Friction elements are needed for the adjustable brake in a fishing reel's spool. Three work in a stack, alternating with three steel washers 0.8 mm thick.

- Chamber: 22 mm bore with a flat floor, which has a 7 mm hole in its centre. A 3.95 mm shaft passes through.
- The steel washers are 21.4 mm or more across.
- A retaining clip lies 5.1 mm above the floor; the whole stack must fit under it.
- Clamping force: adjustable up to 205 N.
- Each element must pass at least 200 N mm at full force, and slip smoothly without grabbing, since a jerk breaks the line.
- It may get damp.
- 300,000 a year, three to a reel.

Smooth slip at a light pressure points to felt, which has little tendency to stick and then jump. It is cut from sheet with a steel-rule die, so a plain ring costs almost nothing.

The outside is 21.5 mm, which leaves 0.25 mm all round in the chamber. The bore is 10 mm, far larger than the shaft needs. Felt near the centre adds little torque, and leaving it out moves the mean friction radius to 8.2 mm. At a friction of 0.15, each ring passes 205 × 0.15 × 8.2 = 250 N mm. The pressure is 205 N on 285 mm², or 0.7 MPa.

At 0.8 mm thick, three felts and three steel washers make 4.8 mm, which fits under the clip. The friction value needs a test on the chosen felt, dry and damp.

The part in OpenSCAD (millimetres):

```openscad
// Felt washer.

$fn = 96;

chamber_r = 11;
felt_t = 0.8;
felt_bore = 10;

outside = 2 * chamber_r - 0.5;
inside = felt_bore;
height = felt_t;

eps = 0.01;

difference() {
    cylinder(d = outside, h = height);
    translate([0, 0, -eps])
        cylinder(d = inside, h = height + 2 * eps);
}
```
